This part holds the two end stops of a robot's shoulder joint. Datums are the joint's axis and the machined face of an iron casting, square to it.

A lug on the arm swings round the axis and must be met squarely at 198 mm radius, at two places 78° apart, with the block between them. At each place stands a stack: a buffer on a crushable cup, 71 mm long from the lug to the block. The cup is 40 mm across and needs a socket 6 mm deep. Its axis lies 46 mm above the face.

In a crash one cup folds at 78 kN, and the block must neither shift nor bend, since it is used again. A seal ring fills the space inside 168 mm radius. The casting's face ends at 249 mm, and also at a straight edge 164 mm from the axis, square to a line that lies 22° beyond one of the two places. The arm passes 80 mm above the face. We build 400 joints a year.

Working back 71 mm along each tangent puts the two seats 139 mm apart, on end faces that lean 39° toward the joint. That gives the block its wedge-like outline, about 172 by 62 mm. It is flame-cut from S355 plate and then milled, 72 mm high, which leaves 8 mm under the arm and 10 mm to the seal ring.

Each end face is 52 mm wide, with a 40 mm socket bored 6 deep.

Screws alone would leave the crash to friction, so two blind holes take 20 mm dowels, 86 mm apart. The 78 kN acts off their middle, and the worse-loaded pin sees about 59 kN, or 190 MPa in shear. The force also tips the block over an edge of its seat: 78 kN × 46 mm asks some 19 kN of each of three M12 screws, far below their preload. Their heads sit 19 mm deep, clear of the arm. One corner of the block hangs 16 mm over the casting's straight edge, but the nearest dowel keeps 11 mm of iron beside it.

The model, in OpenSCAD:

```openscad
// Shoulder stop block.

$fn = 96;
eps = 0.01;

// A dowelled steel block beside a joint. From each end stands a crush cup with a buffer on it, square to the link's lug where that meets it.
// Points count from midway between the cups' seats, x toward the first and y outward.
radius = 198;
angles = [22, 100];  // where the lug meets the buffers
height = 46;  // of their axes
top = 72;
buffer_length = 25;
cup_d = 40;
cup_length = 36;  // free
cup_head = 10;  // thickness
flanks = [26, 26, 26];  // how far the ends reach from those axes: inward, and outward at the first and at the last
back = [[55, 42], [-55, 42]];
corner = 3;

screws = [[22, -4], [-22, -4], [0, 24]];
grip = 53;
screw_clear = 13.5;  // M12
screw_sink = 20;

dowels = [[43, 19], [-43, 19]];
dowel_d = 20;
dowel_length = 50;
dowel_depth = 24;  // in the casting
dowel_hole = dowel_d + 0.03;
dowel_drill = dowel_d - 0.5;

CUP_SEAT = 6;
cup_lead = 0.5;

half = (angles[1] - angles[0]) / 2;

// The middle of the first cup's seat, from midway between the two
seat_x = radius * cos(90 - half)
    + (buffer_length + cup_length + cup_head) * cos(180 - half);

function along(side, reach) =
    [side * (seat_x + reach * sin(half)), reach * cos(half)];

module stop_block_outline() {
    offset(r = corner) offset(delta = -corner)
        polygon([
            along(1, -flanks[0]),
            along(1, flanks[1]),
            back[0],
            back[1],
            along(-1, flanks[2]),
            along(-1, -flanks[0])
        ]);
}

// A clearance hole with a counterbore for the screw's head
module screw_hole() {
    translate([0, 0, -eps])
        cylinder(d = screw_clear, h = top + 2 * eps);
    translate([0, 0, grip])
        cylinder(d = screw_sink, h = top - grip + eps);
}

// The dowels' holes are blind, and keep them in.
module dowel_hole() {
    depth = dowel_length - dowel_depth + 1;
    drilled = depth + 1;  // how deep the drill's full diameter goes
    rotate_extrude()
        polygon([
            [0, -eps],
            [dowel_hole / 2, -eps],
            [dowel_hole / 2, depth],
            [dowel_drill / 2, depth],
            [dowel_drill / 2, drilled],
            [0, drilled + dowel_drill / 2 * tan(31)]
        ]);
}

// A round recess with a flat floor and a lead-in
module cup_seat() {
    rotate_extrude()
        polygon([
            [0, -CUP_SEAT],
            [cup_d / 2, -CUP_SEAT],
            [cup_d / 2, -cup_lead],
            [cup_d / 2 + cup_lead + eps, eps],
            [0, eps]
        ]);
}

difference() {
    linear_extrude(height = top) stop_block_outline();

    for (p = screws) translate(p) screw_hole();

    for (p = dowels) translate(p) dowel_hole();

    // The block's two end faces
    for (side = [0, 1])
        mirror([side, 0, 0])
            translate([seat_x, 0, height])
                rotate([0, 90, -half])
                    cup_seat();
}
```
